A pick-and-place gripper lifts 150 g with this bellows suction cup, nominal 14 mm at the lip, at -60 kPa and with twice the load as holding force; some goods are lightly oiled. The cup sits on a metal fitting with, from its hexagon's underside down, a 4.4 mm stem 5.5 mm long and a 6.6 mm flange 4.3 mm high that tapers to 3 mm over its last 3.5 mm, and it is locked by a ring 3 mm high with a 9.3 mm bore and an 8.5 mm rib 1.1 to 1.5 mm above its lower face. The shop fills oil-resistant compounds no thinner than 0.8 mm and makes 20,000 of these a year.

With nitrile needed for the oil and 0.8 mm the thinnest wall, the folds get their softness from depth. The crests are 14 mm and the waist between them 5.5 mm, so each flank there spans over 4 mm. There are two crests, 7.5 mm apart.

Deep folds make the cup hard to strip from its solid core. The waist is 3.9 mm inside and must pass a 10.3 mm crest, a stretch of 165%. The compound takes 400%, and the folds are blunt inside, at 0.5 mm radius, to spare the waist.

The lip has a 0.8 mm land: 121 mm² x 0.06 = 7.2 N, half of which is 2.5 times the load. The 4 mm bore seals on the stem, a 6.8 mm pocket takes the flange, and the 8.3 mm collar has three lugs for the ring's rib. It is transfer moulded in one piece.

The model, in build123d:

```python
"""Cup 14."""

import math
from typing import NamedTuple
from build123d import *

class Thread(NamedTuple):
    d: float
    pitch: float
    relief: float  # diameter of the undercut that keeps the gasket
    gasket: float  # the gasket's outside diameter, thickness and edge radius
    gasket_t: float
    gasket_r: float
    gasket_bore: float  # of its steel core, which clears the thread
    gasket_lip: float  # bore of the thin rubber lip that keeps it in the undercut


class Adapter(NamedTuple):
    """From the cup's end up: flange, stem, hexagon, undercut, thread."""
    thread: Thread
    bore: float
    flange: float
    flange_h: float
    tip: float  # a cone under the flange enters the neck with this end, and opens it
    nose_h: float
    stem: float
    stem_h: float
    flats: float
    corners: float  # the hexagon's corners are turned to this diameter
    hex_foot: float  # diameter at which the hexagon's lower bevel starts
    hex_h: float
    relief_h: float
    thread_h: float  # with the undercut

    @property
    def hex_z(self):
        return self.flange_h + self.stem_h

    @property
    def seat_z(self):
        return self.hex_z + self.hex_h

    @property
    def length(self):
        return self.seat_z + self.thread_h


class Ring(NamedTuple):
    d: float
    h: float
    bevel: float
    bore: float
    rib: float  # bore and height of the inner step that catches under the cup's lugs
    rib_h: float

    @property
    def bore_z(self):
        """The rib flares to the bore at 45 degrees, so that fingers can lift the ring over the lugs."""
        return self.rib_h + (self.bore - self.rib) / 2


M5 = Thread(d=5, pitch=0.8, relief=4, gasket=6.8, gasket_t=0.8, gasket_r=0.1, gasket_bore=5.1, gasket_lip=4.4)  # lip
ADAPTER_M5 = Adapter(M5, flats=7, corners=8, hex_foot=6.8, hex_h=5, relief_h=1.2, thread_h=5,  # both lock rings slide over this hexagon
                     bore=2, flange=6.6, flange_h=4.3, tip=3, nose_h=3.5, stem=4.4, stem_h=5.5)
RING_LARGE = Ring(d=13.6, h=4, bevel=0.8, bore=10.4, rib=9.6, rib_h=1.5)  # rib
NITRILE_WALL = 0.8
NITRILE_LAND = 0.8  # nitrile fills no finer lip


class Neck(NamedTuple):
    d: float
    bore: float  # as moulded: about a tenth under the stem, which it seals on
    grip: float  # length of that bore
    pocket: float  # room under it for the flange or barb that holds the cup
    floor: float = 0  # depth of a conical floor in that room, where the neck's top has no hexagon to bear on or a thin waist lies under it
    mouth: float = 0.55  # lead-in chamfer
    top_r: float = 0.5
    collar: float = 0  # the lock ring's seat; a plain neck has none
    collar_h: float = 0
    lugs: float = 0  # diameter over the collar's lugs
    taper: float = 0  # by which the collar thins from its lugs to its top

    @property
    def top_d(self):
        return self.collar - self.taper if self.collar else self.d


class Cup(NamedTuple):
    """Outside diameters, and heights above the lip."""
    lip: float
    throat: float  # the waist next to the lip
    throat_z: float
    waist: float
    root_r: float  # radius in a waist
    crests: int
    crest: float
    crest_z: float  # of the lowest crest
    pitch: float
    crown_r: float  # radius on a crest
    neck: Neck
    neck_z: float
    height: float
    wall: float
    roof_z: float  # where the bellows' inside ends
    land: float = 0.25  # the lip tapers to its edge, and stands on a land of this width
    fold_r: float = 0.25  # radius inside a crest
    hoop_r: float = 0  # a tight radius inside each waist, which thickens it into a hoop
    band: float = 0  # straight land on a crest
    bead: float = 0  # how far a crest's rim stands out of its flanks
    tuck: tuple = ()  # diameter and height of a last waist right under the neck


FLANGE_PLAY = 0.2
POCKET_M5 = ADAPTER_M5.flange + FLANGE_PLAY
BORE_M5 = 4
NECK_16 = Neck(10.6, BORE_M5, ADAPTER_M5.stem_h, POCKET_M5, collar=8.3, collar_h=4.3, lugs=9.1)  # for an M5 adapter and the small ring
NECK_SMALL = NECK_16._replace(d=10)
CUP_14 = Cup(lip=14, throat=6.4, throat_z=3.3, waist=5.5, root_r=0.8, crests=2, crest=14, crest_z=5.8, pitch=7.5,
             crown_r=0.45, neck=NECK_SMALL, neck_z=14.9, height=23.6,
             wall=NITRILE_WALL, land=NITRILE_LAND, fold_r=0.5, roof_z=14.5)  # blunt folds spare the narrow waist when it is stripped
LIP_EDGE = 0.4  # height of the lip's edge
POCKET_R = 0.4  # on the pocket's corners, over which the waists are stripped
BEAD_BLEND_R, BEAD_RISE = 0.8, 0.05  # the hollow between a bead and its flank, and by how much it clears the bead
SHOULDER_R = 0.5  # where the shoulder meets the neck
TUCK_R, HEEL_R = 0.4, 0.9  # in the waist under a neck, and on the neck's lower edge
STEP_R = 0.5  # on the neck's step
LUGS, LUG_ARC = 3, 56
LUG_Z = RING_LARGE.rib_h  # where a lug starts, above the neck's step
LUG_LAND, LUG_DEPTH = 0.2, 0.8
LUG_RAMP = 30  # degrees to the axis


def heading(a, b):
    """Direction of the straight that runs tangent from bend a to bend b."""
    dr, dz = b[0] - a[0], b[1] - a[1]
    return math.atan2(dz, dr) - math.asin((b[2] - a[2]) / math.hypot(dr, dz))


def rubber_section(bends):
    """A half section of straights and tangent arcs, closed along the axis.
    A bend is (r, z, radius): its centre, and a radius that is + round a crest, - in a waist and 0 at a corner."""
    bends = [(0, bends[0][1], 0), *bends, (0, bends[-1][1], 0)]
    with BuildSketch(Plane.XZ) as half:
        with BuildLine():
            before = None
            for a, b in zip(bends, bends[1:]):
                way = heading(a, b)
                straight = Line(*[(r + radius * math.sin(way), z - radius * math.cos(way)) for r, z, radius in (a, b)])
                if a[2]:
                    TangentArc(before @ 1, straight @ 0, tangent=before % 1)
                before = straight
            Line(bends[-1][:2], bends[0][:2])
        make_face()
    return half.sketch


def turned_section(corners, rounded=()):
    """A half section through corners (diameter, z); rounded lists (corner, radius)."""
    with BuildSketch(Plane.XZ) as half:
        with BuildLine():
            Polyline([(d / 2, z) for d, z in corners], close=True)
        make_face()
        for (d, z), radius in rounded:
            fillet(half.vertices().sort_by_distance((d / 2, z, 0))[0], radius)
    return half.sketch


def waists(cup):
    """The bends between the crests, from the one next to the lip to the one under the neck."""
    between = [(cup.waist, cup.crest_z + (k - 0.5) * cup.pitch, cup.root_r) for k in range(1, cup.crests)]
    last = (*cup.tuck, TUCK_R) if cup.tuck else (cup.neck.d, cup.neck_z, SHOULDER_R)
    return [(d / 2 + radius, z, -radius) for d, z, radius in [(cup.throat, cup.throat_z, cup.root_r), *between, last]]


def crest(cup, z):
    """The bends of the crest at height z: round, with a straight band, or with a bead."""
    crown = [(cup.crest / 2 - cup.crown_r, z + side * cup.band / 2, cup.crown_r) for side in ((-1, 1) if cup.band else (0,))]
    if not cup.bead:
        return crown
    under, over = [(cup.crest / 2 - cup.bead, z + side * (cup.crown_r + BEAD_RISE + BEAD_BLEND_R), -BEAD_BLEND_R) for side in (-1, 1)]
    return [under, *crown, over]


def flank_slope(cup, z, waist):
    """The angle at which the flank runs from that waist to the crest at z."""
    r, waist_z, radius = waist
    return heading((r, z - abs(z - waist_z), radius), crest(cup, z)[0])


def fold_reach(cup, z, waist):
    """How far out the bend inside the crest at z may lie, if the flank toward that waist keeps its wall."""
    r, waist_z, radius = waist
    slope = flank_slope(cup, z, waist)
    return r + (abs(z - waist_z) * math.cos(slope) + radius - cup.wall - cup.fold_r) / math.sin(slope)


def waist_inside(cup, z, waist):
    """The bend inside a waist next to the crest at z: at one wall's distance, or where the flanks run on into a hoop."""
    r, waist_z, radius = waist
    even = cup.wall - radius
    inside = cup.hoop_r or even
    return r - (even - inside) / math.sin(flank_slope(cup, z, waist)), waist_z, -inside


def cup_outside(cup):
    """Lip, folds, shoulder, neck and collar."""
    neck, top = cup.neck, cup.height
    throat, *upper = waists(cup)
    bends = [(cup.lip / 2, 0, 0), (cup.lip / 2, LIP_EDGE, 0), throat]
    for k, waist in enumerate(upper):
        bends += [*crest(cup, cup.crest_z + k * cup.pitch), waist]
    if cup.tuck:
        bends += [(neck.d / 2 - HEEL_R, cup.neck_z, HEEL_R)]
    if neck.collar:
        step_z = top - neck.collar_h
        bends += [(neck.d / 2 - STEP_R, step_z - STEP_R, STEP_R), (neck.collar / 2, step_z, 0)]
    if neck.taper:
        bends += [(neck.collar / 2, step_z + LUG_Z + LUG_LAND, 0)]
    bends += [(neck.top_d / 2 - neck.top_r, top - neck.top_r, neck.top_r), (neck.bore / 2, top, 0)]
    return rubber_section(bends)


def cup_inside(cup):
    """The air space: from the lip's land it follows the folds at one wall's distance, then narrows to pocket and neck bore."""
    neck, top, outer = cup.neck, cup.height, waists(cup)
    bends = [(cup.lip / 2 - cup.land, 0, 0)]
    for k in range(cup.crests):
        z = cup.crest_z + k * cup.pitch
        bends += [waist_inside(cup, z, outer[k]), (min(fold_reach(cup, z, waist) for waist in outer[k:k + 2]), z, cup.fold_r)]
    if cup.tuck and not neck.floor:
        bends += [waist_inside(cup, z, outer[-1])]
    catch_z = top - neck.grip
    if neck.floor:
        bends += [(neck.bore / 2 + POCKET_R, cup.roof_z, -POCKET_R), (neck.bore / 2, catch_z - neck.floor, 0),
                  (neck.pocket / 2 - POCKET_R, catch_z - neck.floor / 4, POCKET_R)]
    else:
        heel = POCKET_R if cup.tuck and cup.tuck[0] - 2 * cup.wall < neck.pocket else -POCKET_R
        bends += [(neck.pocket / 2 - heel, cup.roof_z, heel)]
    bends += [(neck.pocket / 2 - POCKET_R, catch_z - POCKET_R, POCKET_R), (neck.bore / 2, catch_z, 0),
              (neck.bore / 2, top - neck.mouth, 0), (neck.bore / 2 + neck.mouth, top, 0)]
    return rubber_section(bends)


def lug_section(cup):
    """A 45 degree catch beneath and a ramp on top for the lock ring; its root lies within the collar's wall."""
    neck = cup.neck
    z, root = cup.height - neck.collar_h + LUG_Z + (neck.lugs - neck.collar) / 2, neck.lugs - 2 * LUG_DEPTH
    ramp_h = LUG_DEPTH / math.tan(math.radians(LUG_RAMP))
    return turned_section([(root, z - LUG_DEPTH), (neck.lugs, z), (neck.lugs, z + LUG_LAND), (root, z + LUG_LAND + ramp_h)])


cup = CUP_14
hollow = True

with BuildPart() as part:
    revolve(cup_outside(cup), Axis.Z)
    if cup.neck.lugs:
        lug = revolve(lug_section(cup), Axis.Z, LUG_ARC, mode=Mode.PRIVATE)
        with PolarLocations(0, LUGS, start_angle=-LUG_ARC / 2):
            add(lug)
    if hollow:
        revolve(cup_inside(cup), Axis.Z, mode=Mode.SUBTRACT)

result = part.part
```
